The spray cart's beam hangs on two uprights, each a fixed 40 mm square post with a sliding member in front. Design that member. Heights count from its foot at the lowest setting.

It must rise 360 mm in 40 mm steps. Two M8 clamp screws come through the post at 404 and 694, and must hold at every setting. A sprung 10 mm pin on the post, at 569, locks each step from one side; a pin on the beam enters the other side. The beam's brackets clamp on the front with M8 screws, anywhere up to height 719. A tie rod to the other upright is screwed on at 637 with M8. The top needs a screwed cap.

The beam tips it forward with up to 130 N m. Outdoors, set by hand; 40 a year.

Clamping anywhere along front and back calls for slots, so this is a standard 40 × 40 slotted profile in 6063, extruded, sawn and anodised. M8 slot nuts then slide to any height without drilling.

The length is 730 mm: the highest bracket screw at 719 and half a 22 mm slot nut above it. Raised by 360 mm, the foot stands 44 mm below the lower clamp screw, so both screws still hold. They are 290 mm apart and share the 130 N m as about 450 N each.

Ten 10.5 mm holes run from 569 down to 209 mm in 40 mm steps, one for each setting from 0 to 360. They go right through, because one pin comes from each side. Half a millimetre of play lets a pin drop in by itself while two people hold the beam.

A 9 mm cross hole at 637 takes the tie's screw, and the profile's core is tapped M8 for the cap.

The part in build123d (millimetres):

```python
"""Riser."""

import functools
import math
from build123d import *

FRAME = 50
FRAME_Z = 231
DECK = FRAME_Z + FRAME / 2
CELL, SLOT, SLOT_LIP, SLOT_W, SLOT_KNEE, SLOT_FLOOR, SLOT_DEEP, CORE_BORE, PROFILE_WALL, PROFILE_R = 40, 8.2, 4.5, 20, 8.2, 12, 12.2, 6.8, 2.4, 4  # slot 8 profile
POST_L = 730
RISER_LIFT = 360
END_THREAD = 20
TIE_Z = 893
INDEX_Z, INDEX_PITCH, INDEX_HOLE = 825, 40, 10.5  # sprung pins drop into a row of holes in each riser, and carry the beam while its clamps are slack
LAND_H = 2
X, Y, Z = Vector(1, 0, 0), Vector(0, 1, 0), Vector(0, 0, 1)
BOTH = (-1, 1)
CLEAR = {3: 3.4, 4: 4.5, 5: 5.5, 6: 6.6, 8: 9, 10: 11, 12: 13.5}


def tan(degrees):
    return math.tan(math.radians(degrees))


def at(origin, z=Z, x=None):
    """A place whose z axis, and if given its x axis, point these ways."""
    return Plane(origin, z_dir=z, x_dir=x if x is not None else (Y if abs(Vector(z).X) > 0.7 else X - Vector(z) * Vector(z).X)).location


class Bore(BasePartObject):
    """A hole from the current place down its z axis."""

    def __init__(self, d, depth):
        super().__init__(Solid.make_cylinder(d / 2, depth + 1, Plane.XY.offset(-depth)), mode=Mode.SUBTRACT)


@functools.cache
def profile_section(across, high, face_wall=PROFILE_WALL):
    """Slotted aluminium profile of so many 40 mm cells; face_wall is the wall toward -x."""
    w, h = across * CELL, high * CELL
    xs, ys = [(k + 0.5) * CELL - w / 2 for k in range(across)], [(k + 0.5) * CELL - h / 2 for k in range(high)]
    mouths = [Location((x, s * h / 2), 90 - 90 * s) for x in xs for s in BOTH] + [Location((s * w / 2, y), -90 * s) for y in ys for s in BOTH]
    groove = [(SLOT / 2, LAND_H + 1), (SLOT / 2, -SLOT_LIP), (SLOT_W / 2, -SLOT_LIP), (SLOT_W / 2, -SLOT_KNEE), (SLOT_FLOOR / 2, -SLOT_DEEP)]
    mitre = PROFILE_WALL * tan(22.5)
    lining = [(SLOT_W / 2 + PROFILE_WALL, 0), (SLOT_W / 2 + PROFILE_WALL, -SLOT_KNEE - mitre), (SLOT_FLOOR / 2 + mitre, -SLOT_DEEP - PROFILE_WALL)]
    cores = {(x, y) for x in (xs[0], xs[-1]) for y in (ys[0], ys[-1])}
    with BuildSketch() as section:
        RectangleRounded(w, h, PROFILE_R)
        with Locations(((face_wall - PROFILE_WALL) / 2, 0)):
            Rectangle(w - PROFILE_WALL - face_wall, h - 2 * PROFILE_WALL, mode=Mode.SUBTRACT)
        with Locations(*mouths):
            Polygon(*lining[::-1], *[(-x, y) for x, y in lining], align=None)
        if face_wall > PROFILE_WALL:
            with Locations(*[(-w / 2 + 8, s * (h / 2 - 8)) for s in BOTH]):
                Rectangle(12, 12)  # solid corners behind a thicker face, which the riser does not have
            with Locations((-w / 2, 0)):
                Rectangle(2 * LAND_H, CELL)  # a raised land on that face
        with Locations(*cores):
            Rectangle(CELL - 2 * SLOT_DEEP, CELL - 2 * SLOT_DEEP)
            Circle(CORE_BORE / 2, mode=Mode.SUBTRACT)
        with Locations(*mouths):
            Polygon(*groove[::-1], *[(-x, y) for x, y in groove], align=None, mode=Mode.SUBTRACT)
    return section.sketch


def slotted_length(across, high, length):
    section = profile_section(across, high)
    with BuildPart() as profile:
        extrude(section, amount=length)
    return profile.part


plain = slotted_length(1, 1, POST_L)
with BuildPart() as riser:
    add(plain)
    with Locations((0, 0, POST_L)):
        Bore(8, END_THREAD)
    with Locations(*[at((CELL / 2, 0, INDEX_Z - DECK - lift), X) for lift in range(0, RISER_LIFT + 1, INDEX_PITCH)]):
        Bore(INDEX_HOLE, CELL)
    with Locations(at((CELL / 2, 0, TIE_Z - DECK), X)):
        Bore(CLEAR[8], CELL)

result = riser.part
```
